A soft plug hangs under the tilting flap of an oil bottle and closes the spout. Datum: centre of the spout's mouth, z up; mm.

1. The mouth is a level, flat ring, ø13.2 inside and ø14.4 outside.
2. The flap's underside is at z 7 when shut. A stud hangs from it: ø5.6, 5 long, with a round bead of ø6 centred at z 2.8.
3. The flap swings about an axis 18.5 behind the mouth's centre and 4 above it. Its front wall is 9 ahead of the centre.
4. Upright, only about 0.015 N presses the plug down, and it must still lie flat and never stick.
5. Locked, 1 to 2 N presses it, and it must hold oil that lifts with 0.25 N.
6. Cooking oil, and washing at 60 °C. 200,000 a year.

With 0.015 N there is no force to squeeze a stopper into a bore, and a stopper that comes down on an arc could wedge. So the plug only lies on the mouth: a flat brim, 15.6 mm across, covers the ring with 0.6 mm to spare all round.

The brim is 1.6 mm thick and stands out from a hub of 8.4 mm. That leaves 2.4 mm of free web inside the mouth's edge, which can bend and settle on the ring when the lock presses.

Silicone suits the oil and the hot water and stays soft. The hub's hole is 5.3 mm, stretched over the 5.6 mm stud and its bead, so it needs no glue. A 2 mm floor closes the hole against the oil. The plug is a plain round body, compression moulded, with the mould parted at the top of the brim, away from the sealing face.

The model, in CadQuery:

```python
"""Spout plug."""

import cadquery as cq

WALL = 2
HEAD_H = 56
CEILING = HEAD_H - WALL
MOUTH_Z = 47
PLUG_R = 7.8
PLUG_T = 1.6
STUD_R = 2.8
STUD_L = 5

# a soft flat brim that lies on the spout's mouth under the flap's weight, and bends onto it under the lock
top, hub, hole = CEILING - MOUTH_Z, STUD_R + 1.4, STUD_R - 0.15

result = (
    cq.Workplane("XY")
    .circle(PLUG_R)
    .extrude(PLUG_T)
    .union(cq.Workplane("XY").circle(hub).extrude(top))
    .edges("%CIRCLE and (not >Z)")
    .edges(cq.selectors.RadiusNthSelector(0))
    .fillet(0.5)
    .cut(cq.Workplane("XY", origin=(0, 0, top - STUD_L)).circle(hole).extrude(STUD_L))
)
```
